An upright wall divides a dresser's two columns of drawers. In mm: x from its middle, y from the case front, z from the floor.

- It stands on rails at z = 179 and holds up rails at z = 855. Dowels, 8 mm: y = 45 and 443.
- Drawer fronts end at y = 19; the back starts at y = 478.
- Slides bolt through it from both sides with M4 at y = 59, 91 and 379, z = 219, 450 and 681. Their faces are at x = -9 and 9.
- A lock track, 38 wide and 9 thick, lies flush in the left face, y = 217 to 255. Its screws: y = 248, z = 207, 438 and 669.
- Three lock forks pass through from the left at z = 298, 529 and 760. They hang 27 below these axes, and their hubs rise 5.3 in use. Behind each hub a fixed stop on the track passes through too, at y = 239 to 255, from 2.5 to 12.5 below the axis.
- Load: 1.3 kN down to a foot at y = 248 to 322. An open drawer with a child on its front adds about 360 N down at the front bolts and 200 N up at the rear ones.
- 500 a year.

The slide faces fix the thickness at 18 mm. Plywood comes in that size, stays flat and spreads the load from the bolts to the foot, so the wall is routed from sheet and painted.

Its front edge is at y = 22, 3 mm behind the drawer fronts. The track's groove is 38.4 mm wide and 9 mm deep, half the thickness, and runs the full height so that the cutter passes straight through.

Three windows open the remaining 9 mm for the forks and stops. Each is as wide as the groove, so its stop passes with 0.2 mm to spare at the rear. It reaches from 33 mm below its axis to 13 mm above, which lets the hanging fork through at assembly and gives the hub room to rise. Their 10 mm corner radii suit a router cutter.

The nine bolt holes are 4.5 mm, and each bolt clamps a slide on both faces. Dowel holes go 24 mm into the top and bottom edges.

The model, in OpenSCAD:

```openscad
// Partition.

$fn = 96;

DEPTH = 495;
HEIGHT = 895;
TOP_T = 20;
OVERHANG = 5;
BOARD = 18; // stock thicknesses
PLY = 6;
CLEAR = 159; // under the rails and the sides
POST = 68;
RAIL_T = 20;
RAIL_W = 70;
FIT = 0.2;
CASE_D = DEPTH - OVERHANG;
CASE_TOP = HEIGHT - TOP_T;
SILL = CLEAR + RAIL_T;
BACK_Y = CASE_D - 2 * PLY;
GAP = 3;
FRONT_T = 19;
FRONT_H = (CASE_TOP - SILL - 4 * GAP) / 3;
SETBACK = FRONT_T + GAP;
LEVELS = [for (i = [0:2]) SILL + GAP + i * (FRONT_H + GAP)];
BOX_D = 440;
SLIDE_H = 50;
SLIDE_ROW = 37; // 32 mm system: 37 up, and from 37 behind the front edge
SLIDE_YS = [for (i = [0, 1, 10]) SETBACK + 37 + 32 * i];
BEARER_Z = SLIDE_H / 2;
PIN_Z = 100;
PIN_BACK = 10;
PIN_REACH = 16;
TRACK_W = 24;
TRACK_T = 9;
TRACK_FLANGE = 14;
WINDOW = [-33, 13]; // in the partition, under and over a cam's axis
WINDOW_R = 10;
LOCK_Y = FRONT_T + BOX_D / 2 - PIN_BACK;
TRACK_YS = [LOCK_Y - TRACK_W / 2 - FIT, LOCK_Y + TRACK_W / 2 + TRACK_FLANGE + FIT]; // its groove
TRACK_SCREW_Y = LOCK_Y + (TRACK_W + TRACK_FLANGE) / 2;
HANGING = [for (z = LEVELS) z + PIN_Z + PIN_REACH]; // cams left of a drawer
DOWEL_D = 8;
DEEP = 24;
FRONT_LINE = (SETBACK + POST) / 2;
REAR_LINE = BACK_Y - RAIL_W / 2;
PILOT = 2.5; // for 3.5 mm screws
CLEARANCE = 4.5;

track_floor = TRACK_T - BOARD / 2;
eps = 0.01;

module board() {
    translate([-BOARD / 2, SETBACK, SILL])
        cube([BOARD, BACK_Y - SETBACK, CASE_TOP - RAIL_T - SILL]);
}

module groove() {
    translate([-BOARD / 2 - eps, TRACK_YS[0], 0])
        cube([track_floor + BOARD / 2 + eps, TRACK_YS[1] - TRACK_YS[0], HEIGHT]);
}

// windows for the cams of the right column
module windows() {
    for (z = HANGING)
        hull()
            for (y = [TRACK_YS[0] + WINDOW_R, TRACK_YS[1] - WINDOW_R],
                 dz = [WINDOW[0] + WINDOW_R, WINDOW[1] - WINDOW_R])
                translate([0, y, z + dz])
                    rotate([0, 90, 0])
                        cylinder(r = WINDOW_R, h = 2 * BOARD, center = true);
}

module slide_holes() {
    for (y = SLIDE_YS, z = LEVELS)
        translate([0, y, z + SLIDE_ROW])
            rotate([0, 90, 0])
                cylinder(d = CLEARANCE, h = BOARD + 2 * eps, center = true);
}

module track_holes() {
    for (z = LEVELS)
        translate([track_floor - eps, TRACK_SCREW_Y, z + BEARER_Z])
            rotate([0, 90, 0])
                cylinder(d = PILOT, h = BOARD);
}

module dowel_holes() {
    for (y = [FRONT_LINE, REAR_LINE], z = [SILL - eps, CASE_TOP - RAIL_T - DEEP])
        translate([0, y, z])
            cylinder(d = DOWEL_D, h = DEEP + eps);
}

module partition() {
    difference() {
        board();
        groove();
        windows();
        slide_holes();
        track_holes();
        dowel_holes();
    }
}

partition();
```
